A camera bracket, bent as a one-piece U, tilts 90° each way about a small head. One pivot is already fixed to its first arm. This part is the second, and it must go in last, without spreading the arms.

- Bush in the head: 12 mm bore, 5 mm long overall with its flange.
- The bracket's arm is 2.5 mm thick with a 12.4 mm hole; its inner face is 0.1 mm from the bush's flange.
- Two M3 studs stand 7.5 mm out of the arm's outer face, 11 mm to either side of the axis.
- The camera weighs up to 1.4 kg.
- It turns slowly, in rain and dust, and isn't regreased.

Going in last means going in from outside, so the pin has its flange on the arm's outer face. The journal passes through the arm into the bush, and two nuts on the studs hold the flange.

From the flange the journal is 8.1 mm long: 2.5 mm through the arm, 0.1 mm of gap, 5 mm of bush and 0.5 mm beyond, so that the chamfered end lies outside the bearing length. Its diameter of 11.9 mm gives 0.1 mm of play before the bush is pressed in. The camera's 14 N on 12 × 5 mm is about 0.2 MPa, so the bush's bore sets the diameter, not strength.

The flange is 30 mm across, enough to seat both nuts fully, and 2 mm thick, which leaves 5.5 mm of stud for them. The pin is turned from 6061 bar, drilled 3.4 mm for the studs, and anodised against wear and weather.

CAD program (build123d, mm):

```python
"""Tilt pin. The far pivot. It goes in from outside, and its flange is nutted to two studs of the bracket"""

from math import cos, radians, sin
from build123d import *

LEAD_IN = 0.5
CLEARANCE = {3: 3.4, 4: 4.5, 5: 5.5, 6: 6.6, 8: 9}  # ISO 273


def polar(radius, angle):
    return radius * cos(radians(angle)), radius * sin(radians(angle))


def ring(radius, count, first=0):
    return [polar(radius, first + 360 * k / count) for k in range(count)]


HEAD_W = 69
YOKE_FAR = 38.1
RUNNING = 0.1
TILT_BUSH = dict(bore=12, outside=14, length=4, flange=18, flange_t=1, press=0.04)
PIN_FLANGE_D, PIN_FLANGE_T, PIN_STUDS = 30, 2, ring(11, 2)
PIN_L = YOKE_FAR - HEAD_W / 2 + TILT_BUSH["length"] + LEAD_IN


def rims(part, *circles):
    """The round edges about the z axis with these (diameter, z)."""
    return [e for e in part.edges().filter_by(GeomType.CIRCLE)
            if any(abs(e.radius - d / 2) < 1e-4 and (e.arc_center - Vector(0, 0, z)).length < 1e-4 for d, z in circles)]


def stepped(steps, bore=0, start=0):
    """Half section of a turned piece from its (diameter, length) steps along z."""
    corners, z = [(bore / 2, start)], start
    for diameter, length in steps:
        corners += [(diameter / 2, z), (diameter / 2, z + length)]
        z += length
    with BuildSketch(Plane.XZ) as section:
        Polygon(*corners, (bore / 2, z), align=None)
    return section.sketch


journal = TILT_BUSH["bore"] - RUNNING
with BuildPart() as pin:
    revolve(stepped([(PIN_FLANGE_D, PIN_FLANGE_T), (journal, PIN_L)], 0, -PIN_FLANGE_T))
    chamfer(rims(pin, (journal, PIN_L), (PIN_FLANGE_D, -PIN_FLANGE_T)), LEAD_IN)
    with Locations(*PIN_STUDS):
        Hole(CLEARANCE[3] / 2)

result = pin.part
```
